If a robot's controller fails, a stop under the turret must catch the arm at the end of its base swing, no sooner than 170° each way. From the base axis, the turret's flat underside has four M12 threads, 28 mm deep, 182 mm out and at ±26 and ±50 mm to the sides. The base's top is 66 mm below. On it, 150 mm from the axis, stands a urethane buffer 36 mm wide and 62 mm high on a 30 mm mild steel pin, which must bend and absorb 1350 J; it yields fully at 1575 N m. A gear case of 130 mm radius fills the middle. 40 a year.

The pin should bend, not shear, so it must be struck high. At 26 mm thick the dog's lower edge is 40 mm above the base and overlaps the buffer by 22 mm. The pin then yields at no more than 1575/0.040 = 39 kN.

A 14 mm wide blade points inward and stops 5 mm short of the gear case. It touches the buffer when the centres are 7 + 18 = 25 mm apart sideways: asin(25/150) = 9.6°, so each way has 170.4°.

The blade runs into its flange with 19 mm fillets, 1 mm larger than the buffer's radius, so the buffer nests in them. They also widen the root: 10 mm from the buffer's centre the stress is 39,000 × 10/(26 × 17.4²/6) = 297 MPa. C45 just carries that; S235 wouldn't.

The flange, 27 × 124 mm, takes four M12 screws, the outer two sheared by about 14 kN each. The shape is milled from a block and painted.

The model, in CadQuery:

```python
"""J1 dog. Its blade meets the buffer 40 above the base, so that the pin bends and doesn't shear.

Drawn upside down: z = 0 lies on the turret's underside and z points down to the base; x = y = 0 is the base axis."""

import cadquery as cq

M12_CLEAR = 13.5
J1_BUFFER_D = 36
J1_DOG = [(-182, y) for y in (-50, -26, 26, 50)]
DOG_FLANGE, DOG_BLADE, DOG_H = (-196, -169, -62, 62, 4), (-192, -135, -7, 7, 3), 26  # x0, x1, y0, y1, r


def plate(x0, x1, y0, y1, r):
    """A plate on z = 0 with rounded corners."""
    return (
        cq.Workplane("XY")
        .center((x0 + x1) / 2, (y0 + y1) / 2)
        .rect(x1 - x0, y1 - y0)
        .extrude(DOG_H)
        .edges("|Z")
        .fillet(r)
    )


# the two inner corners between flange and blade
flange_x1, blade_y1 = DOG_FLANGE[1], DOG_BLADE[3]
corners = cq.selectors.BoxSelector(
    (flange_x1 - 0.1, -blade_y1 - 0.1, 0),
    (flange_x1 + 0.1, blade_y1 + 0.1, DOG_H),
)

result = (
    plate(*DOG_FLANGE)
    .union(plate(*DOG_BLADE))
    .edges("|Z")
    .edges(corners)
    .fillet(J1_BUFFER_D / 2 + 1)
    # screws
    .faces(">Z")
    .workplane(origin=(0, 0, 0))
    .pushPoints(J1_DOG)
    .hole(M12_CLEAR)
)
```
